- Roof-terrace floor over a toy villa's porch, wrapping round the house's front left corner.
- Datum: porch's outer front left corner, at the floor's underside; x right, y back, in mm.
- Porch tabs, 10 x 2, rising 2: y 1 at x 26.5, 59.5, 92.5; x 1 at y 19.5, 49, 78.5; x 13.75, y 94.
- Railing tabs from above: 10 wide at y 3, x 10, 43, 76, and x 45, y 94; 8 wide at x 1, y 34.25, 63.75.
- Chair tabs, 8 wide, running back: y 64, x 19.5, 34.5, 45.5, 60.5.
- House: front face y 29, slots 9.7 x 1.9 at x 77, 99, 1 up; end face x 65. Entrance gable from x 106.5.
- Walls below: y 29–31 and 93–95 (x 24–65); x 28–30.
- Load: 10 N, flat hand.
- Flat-packed, glueless; 100,000 yearly.

The floor is one L-shaped plate, 110 x 103 mm without its tabs, die-cut from 2 mm foam board. At that thickness the porch's 2 mm tabs end flush with the walking surface.

Every slot is 0.3 mm shorter and 0.1 mm narrower than its tab. The plate runs 4 mm outside the porch walls, so the slots there keep 4 mm of board beyond them.

Right of x 65 no low wall supports the rear edge. Two tabs, 10 mm wide and 4.5 mm long, hold it in the house's front wall, so the front arm spans 27 mm between supports instead of hanging free. The plate stops 0.5 mm short of the house's end wall and of the entrance gable.

The edge beside the end wall is free for 62 mm between the low walls. It is the softest place, and its sag under 10 N should be tested.

The model, in CadQuery:

```python
"""Deck."""

import cadquery as cq

T = 2
FOLD_R = 2  # inside radius of the porch walls' folded corners, the tightest that the machines fold
CORNER = FOLD_R + T
GRIP, PINCH = 0.3, 0.1  # a slot is so much shorter and narrower than its tab, within what the core springs back
GAP = 0.5  # where an edge ends beside a piece that doesn't carry it
TAB = 10
SMALL_TAB = 8
PROUD = T + 2.5
LEAD_R, EDGE_R = 1.5, 1  # corners of tabs; of the plate
LIP = 4  # board left outside a slot
HOUSE_D = 66
ANNEX_W = 37
DECK_TABS = (12, 34)
PORCH_X = -65
PORCH_Y = -29
PORCH_D = HOUSE_D - PORCH_Y
FRONT_PITCH = 33
FRONT_BAYS = [26.5 + k * FRONT_PITCH for k in range(3)]
SIDE_PITCH = 29.5
SIDE_BAYS = [19.5 + k * SIDE_PITCH for k in range(3)]
REAR_RETURN = -PORCH_X - ANNEX_W - LIP - CORNER - GAP
DECK_END = 106
RAIL_Y = T  # the front railing's tabs pass through the deck, close behind the porch front
FRONT_RAIL_FEET = [x - FRONT_PITCH / 2 for x in FRONT_BAYS]
SIDE_RAIL_FEET = [y + SIDE_PITCH / 2 for y in SIDE_BAYS[:2]]
REAR_RAIL_FOOT = 45
CHAIRS = [(x, 64) for x in (27, 53)]
CHAIR_W = 13

tabs = (
    cq.Workplane("XY")
    .pushPoints([(x - PORCH_X, -PORCH_Y + PROUD / 2) for x in DECK_TABS])
    .rect(TAB, PROUD)
    .extrude(T)
    .edges("|Z and >Y")
    .fillet(LEAD_R)
)

deck = (
    cq.Workplane("XY")
    .polyline(
        [
            (-LIP, -LIP),
            (DECK_END, -LIP),
            (DECK_END, -PORCH_Y),
            (-PORCH_X - GAP, -PORCH_Y),
            (-PORCH_X - GAP, PORCH_D + LIP),
            (-LIP, PORCH_D + LIP),
        ]
    )
    .close()
    .extrude(T)
    .edges("|Z and <X")
    .fillet(EDGE_R)
    .union(tabs)
)

# slots along the front and rear
deck = (
    deck.pushPoints(
        [(x, T / 2) for x in FRONT_BAYS]
        + [(x, RAIL_Y + T / 2) for x in FRONT_RAIL_FEET]
        + [(x, PORCH_D - T / 2) for x in (CORNER + REAR_RETURN / 2, REAR_RAIL_FOOT)]
    )
    .rect(TAB - GRIP, T - PINCH)
    .cutBlind(T)
)

# slots along the side
deck = (
    deck.pushPoints([(T / 2, y) for y in SIDE_BAYS])
    .rect(T - PINCH, TAB - GRIP)
    .cutBlind(T)
)

# small slots for the side railing and the chairs
deck = (
    deck.pushPoints(
        [(T / 2, y) for y in SIDE_RAIL_FEET]
        + [(x + side * (CHAIR_W + T) / 2, y) for x, y in CHAIRS for side in (-1, 1)]
    )
    .rect(T - PINCH, SMALL_TAB - GRIP)
    .cutBlind(T)
)

result = deck
```
